This cap closes a drone servo's gear room to IP67 and holds its upper bearings. Datum: centre of the joint face, z outward, bracket plane at y = +10.

- Body: 40 x 20, R2. Mouth 38.3 x 18.3, R8.5, slanted in 20° beside two 2 mm dowels, 2.4 proud, at ±(15.2, -8.15). M1.6 threads at (±17.8, ±7.9).
- Needle bearing 10 x 6 at (12.4, 0), from z = 0.1. The 6 mm output shaft passes out through a 6 x 1 O-ring.
- Flanged bushes, flanges seated at z = 3.6: 3.5 x 1.6 at (-11.8, -0.3); 3.7 x 2.3 at (-5.17, 2.1); 4.7 x 2.5 at (3.0, 1.4), whose shaft ends at z = 6.4.
- Wheels below: 11.2 across at the middle bush, up to z = 3.15; 12.6 at the last, up to -0.05.
- Bracket: M3 screws at x = ±24, z = 3.4.

Needle bearing load: 850 N. Yearly: 1,500.

Four bearing seats must line up with the ones below them, so the cap is milled from 6061-T6 with seats, dowel holes and spigot cut in one set-up. At 1,500 a year a casting die would save little, since all of these would still be machined.

The dowels do the locating. The spigot has 0.05 of play and only seals: its groove leaves 0.46 for a 0.6 mm O-ring. The screws pass outside that ring.

The main block is 6.5 thick. The largest bush's hole is drilled to z = 6.7 to clear its shaft's end, so it would break through. A pad 1 mm high along the row of bearings leaves 0.8 over it. The floors of this hole and of the middle bush's, at z = 6.5, must be cut flat, as drawn: the points of common 4.5 and 3.5 mm drills are 1.35 and 1.05 long, and both would come out through the pad. The shaft seal's groove ends at z = 7.3, and a boss 0.5 higher than the pad leaves 0.7 above that.

Two lugs, 2.6 thick with 3.2 holes, lie flush with the bracket plane.

The model, in build123d:

```python
"""Gear cap. Origin: the middle of the face that lies on the body."""

from collections import namedtuple
from functools import partial
from math import cos, radians, sin, sqrt, tan
from build123d import *

CASE_W, CASE_T, CASE_R = 40, 20, 2
H_CAP = 43.5
H_TOP = 50
EDGE = 0.3
LEAD_IN = 0.3
LUG_SPAN, LUG_H, LUG_T, LUG_R, LUG_ROOT_R = 54.8, 6.2, 2.6, 2, 1.6
LUG_PITCH, LUG_HOLE = 48, 3.2  # for M3 screws
PAD_W, PAD_H, PAD_END, PAD_R, PAD_EDGE = 14.5, 1, -13, 3.5, 0.4
BOSS_D, BOSS_H, BOSS_BORE, TICK_DEPTH, TICKS = 12.2, 0.5, 6.2, 0.2, 4
H_PAD = H_TOP + PAD_H
H_BOSS = H_PAD + BOSS_H
SCREW_X, SCREW_Y, HEAD_SEAT_D, HEAD_SEAT_DEPTH = 17.8, 7.9, 3.2, 1.5
CASE_SCREWS = [(sx * SCREW_X, sy * SCREW_Y) for sx, sy in ((1, 1), (-1, 1), (-1, -1), (1, -1))]
Thread = namedtuple("Thread", "d pitch clear")
M16 = Thread(1.6, 0.35, 1.8)
MOUTH_W = 38.3
MOUTH_T = 18.3
MOUTH_R = 8.5
SPIGOT_H = 2.1
SPIGOT_WALL = 1.25
RING_GLAND = 0.46
RING_GROOVE_W = 0.9
RING_GROOVE_AT = 0.4
CAP_DOWELS, CAP_SPIGOT_PLAY = [(side * 15.2, side * -8.15) for side in (1, -1)], 0.05
SLANT = 20
SLANT_END_R = 6.75
SLANT_KNEE_R = 5
Mesh = namedtuple("Mesh", "module pinion wheel pressure_angle shift addendum backlash")
MESHES = [Mesh(0.3, 9, 35, 20, 0.45, 0.9, 0.03), Mesh(0.3, 9, 46, 20, 0.45, 0.9, 0.03), Mesh(0.3, 11, 36, 25, 0.3, 0.95, 0.025),
          Mesh(0.4, 11, 30, 25, 0.3, 0.95, 0.013), Mesh(0.5, 13, 25, 25, 0.3, 0.95, 0.01)]
PRESS = 0.02
Sleeve = namedtuple("Sleeve", "bore seat_d length flange_d")
SECOND_BUSH, THIRD_BUSH = Sleeve(2, 3.5, 1.6, 4.4), Sleeve(2.5, 3.7, 2.3, 4.8)
FOURTH_UPPER_BUSH = Sleeve(3.5, 4.7, 2.5, 5.6)


def centres(mesh):
    return mesh.module * (mesh.pinion + mesh.wheel) / 2


def next_axis(axis, mesh, y, side=-1):
    """The axis that lies one centre distance to the left (or with side 1 to the right), at y."""
    return axis[0] + side * sqrt(centres(mesh) ** 2 - (y - axis[1]) ** 2), y


def polar(r, angle, about=(0, 0)):
    return about[0] + r * cos(radians(angle)), about[1] + r * sin(radians(angle))


OUTPUT = (12.4, 0)
FOURTH = next_axis(OUTPUT, MESHES[4], 1.4)
THIRD = next_axis(FOURTH, MESHES[3], 2.1)
SECOND = next_axis(THIRD, MESHES[2], -0.3)
NEEDLE_D = 10
NEEDLE_W = 6
H_UPPER_NEEDLE = 43.6
NEEDLE_SEAT_D = NEEDLE_D - PRESS  # R6, as for such cups in light alloy
SEAL_GROOVE_D = 7.75
SEAL_GROOVE_W = 1.2
H_ROOF = 47.1
ROOF_END = 6.5
POCKET_R = 2.5
SEAT_RUN_ON, DRILL_RUN_ON, REAM_STOCK, SEAT_EDGE = 0.1, 0.5, 0.2, 0.2
CAP_DOWEL_SLIP_D = 2.01
CAP_DOWEL_DEPTH = 2.6
CAP_BUSHES = [(SECOND, SECOND_BUSH), (THIRD, THIRD_BUSH), (FOURTH, FOURTH_UPPER_BUSH)]


def outline(corners):
    """A polygon through (x, y, corner radius)."""
    with BuildSketch() as sketch:
        Polygon(*[c[:2] for c in corners], align=None)
        for x, y, r in corners:
            if r:
                fillet(sketch.vertices().sort_by_distance((x, y, 0))[0], r)
    return sketch.sketch


def slant_y(x, inset=0):
    """Where the upper mouth's slanting wall lies at x, at the front right."""
    return (x - MOUTH_W / 2 + SLANT_END_R) * tan(radians(SLANT)) - (SLANT_END_R - inset) / cos(radians(SLANT))


def slanted_corners(inset=0, side=1):
    """The upper mouth's knee and end at the front right (1) or the rear left (-1), counter-clockwise."""
    x, y = MOUTH_W / 2 - inset, MOUTH_T / 2 - inset
    knee = x - (y + slant_y(x, inset)) / tan(radians(SLANT))
    return [(side * knee, side * -y, SLANT_KNEE_R - inset), (side * x, side * slant_y(x, inset), SLANT_END_R - inset)]


def upper_mouth(inset=0, hand=1):
    """The mouth of the gear room, or an outline so far inside it; with hand -1 as it lies when turned over."""
    x, y, r = MOUTH_W / 2 - inset, MOUTH_T / 2 - inset, MOUTH_R - inset
    corners = [(-x, -y, r), *slanted_corners(inset), (x, y, r), *slanted_corners(inset, -1)]
    return outline([(hand * a, b, c) for a, b, c in corners][::hand])


def cap_plan():
    """The case's section with a lug at each end of the mounting face."""
    x, y, tip, lug = CASE_W / 2, CASE_T / 2, LUG_SPAN / 2, CASE_T / 2 - LUG_T
    right = [(x, -y, CASE_R), (x, lug, LUG_ROOT_R), (tip, lug, 0), (tip, y, 0)]
    return outline(right + [(-a, b, r) for a, b, r in reversed(right)])


def case_plan():
    with BuildSketch() as sketch:
        RectangleRounded(CASE_W, CASE_T, CASE_R)
    return sketch.sketch


def pad_plan():
    with BuildSketch() as sketch:
        add(outline([(PAD_END, -PAD_W / 2, PAD_R), (OUTPUT[0], -PAD_W / 2, 0), (OUTPUT[0], PAD_W / 2, 0), (PAD_END, PAD_W / 2, PAD_R)]))
        with Locations(OUTPUT):
            Circle(PAD_W / 2)
    return sketch.sketch


def roof_plan():
    """The gear cap's room for the third wheel, beside the output's bearing."""
    x, y, r = MOUTH_W / 2 - SPIGOT_WALL, MOUTH_T / 2 - SPIGOT_WALL, MOUTH_R - SPIGOT_WALL
    return outline([(-x, -y, r), (ROOF_END, -y, POCKET_R), (ROOF_END, y, POCKET_R), *slanted_corners(SPIGOT_WALL, -1)])


def half_section(points):
    """The face through (radius, z) that a turned piece is revolved from."""
    with BuildSketch(Plane.XZ) as sketch:
        Polygon(*points, align=None)
    return sketch.sketch


def drilled_for(d):
    """The stock drill that goes before a reamer."""
    return round(d - REAM_STOCK, 1)


def seat(d, depth, floor=None):
    """A round seat from z = 0 downward with its lead-in; a reamed one is drilled on to `floor`."""
    r, drilled = d / 2, drilled_for(d) / 2
    bottom = [(drilled, -depth), (drilled, -floor), (0, -floor)] if floor else [(0, -depth)]
    with BuildPart() as hole:
        revolve(half_section([(0, 0), (r + SEAT_EDGE, 0), (r, -SEAT_EDGE), (r, -depth), *bottom]), Axis.Z)
    return hole.part


def reamed_seat(d, length):
    """The seat for a bush, bearing or dowel that goes in so far."""
    return seat(d, length + SEAT_RUN_ON, length + SEAT_RUN_ON + DRILL_RUN_ON)


def lifted(sketch, z):
    return sketch.moved(Location((0, 0, z)))


def from_below(z, *points):
    return [Location((x, y, z), (180, 0, 0)) for x, y in points]


ON_BASE, HANGING = (Align.CENTER, Align.CENTER, Align.MIN), (Align.CENTER, Align.CENTER, Align.MAX)


def cap_blank(height, opening, play):
    """The cap's blank, outer end on z = 0: lugs, corner screw holes, and the spigot for that opening with its ring groove."""
    with BuildPart() as cap:
        extrude(cap_plan(), LUG_H)
        chamfer(cap.edges().group_by(Axis.Z)[0], EDGE)
        with BuildSketch(Plane.XZ):
            with Locations((0, LUG_H / 2)):
                RectangleRounded(LUG_SPAN, LUG_H, LUG_R)
                with GridLocations(LUG_PITCH, 0, 2, 1):
                    Circle(LUG_HOLE / 2, mode=Mode.SUBTRACT)
        extrude(amount=CASE_T, both=True, mode=Mode.INTERSECT)
        extrude(lifted(case_plan(), LUG_H), height - LUG_H)
        extrude(lifted(opening(play), height), SPIGOT_H)
        chamfer(cap.edges().group_by(Axis.Z)[-1], LEAD_IN)
        with BuildSketch(Plane.XY.offset(height + RING_GROOVE_AT)):
            add(opening())
            add(opening(RING_GLAND), mode=Mode.SUBTRACT)
        extrude(amount=RING_GROOVE_W, mode=Mode.SUBTRACT)
        with Locations(*from_below(0, *CASE_SCREWS)):
            CounterBoreHole(M16.clear / 2, HEAD_SEAT_D / 2, HEAD_SEAT_DEPTH, height)
    return cap.part


top, ceiling, roof, boss = (h - H_CAP for h in (H_TOP, H_UPPER_NEEDLE, H_ROOF, H_BOSS))
with BuildPart() as cap:
    with Locations(Location((0, 0, top), (0, 180, 0))):
        add(cap_blank(top, partial(upper_mouth, hand=-1), CAP_SPIGOT_PLAY))
    extrude(lifted(pad_plan(), top), PAD_H)
    chamfer(cap.edges().group_by(Axis.Z)[-1], PAD_EDGE)
    with Locations((*OUTPUT, top + PAD_H)):
        Cylinder(BOSS_D / 2, BOSS_H, align=ON_BASE)
    chamfer(cap.edges().group_by(Axis.Z)[-1], EDGE)
    # gear room
    extrude(lifted(upper_mouth(SPIGOT_WALL), -SPIGOT_H), SPIGOT_H + ceiling, mode=Mode.SUBTRACT)
    extrude(lifted(roof_plan(), ceiling), roof - ceiling, mode=Mode.SUBTRACT)
    for axis, size in CAP_BUSHES:
        with Locations(*from_below(roof, axis)):
            add(reamed_seat(size.seat_d, size.length), mode=Mode.SUBTRACT)
    with Locations(*from_below(0, *CAP_DOWELS)):
        add(reamed_seat(CAP_DOWEL_SLIP_D, CAP_DOWEL_DEPTH), mode=Mode.SUBTRACT)
    # bearing seat, seal gland and shaft bore
    with Locations(*from_below(ceiling, OUTPUT)):
        add(seat(NEEDLE_SEAT_D, NEEDLE_W), mode=Mode.SUBTRACT)
        Cylinder(SEAL_GROOVE_D / 2, NEEDLE_W + SEAL_GROOVE_W, align=HANGING, mode=Mode.SUBTRACT)
        Cylinder(BOSS_BORE / 2, boss, align=HANGING, mode=Mode.SUBTRACT)
    # the ticks that the horn is set by
    for k in range(TICKS):
        with BuildSketch(Plane((*OUTPUT, boss), (0, 0, 1), (*polar(1, 360 * k / TICKS), 0))):
            RegularPolygon(TICK_DEPTH, 4)
        extrude(amount=BOSS_D / 2, mode=Mode.SUBTRACT)

result = cap.part
```
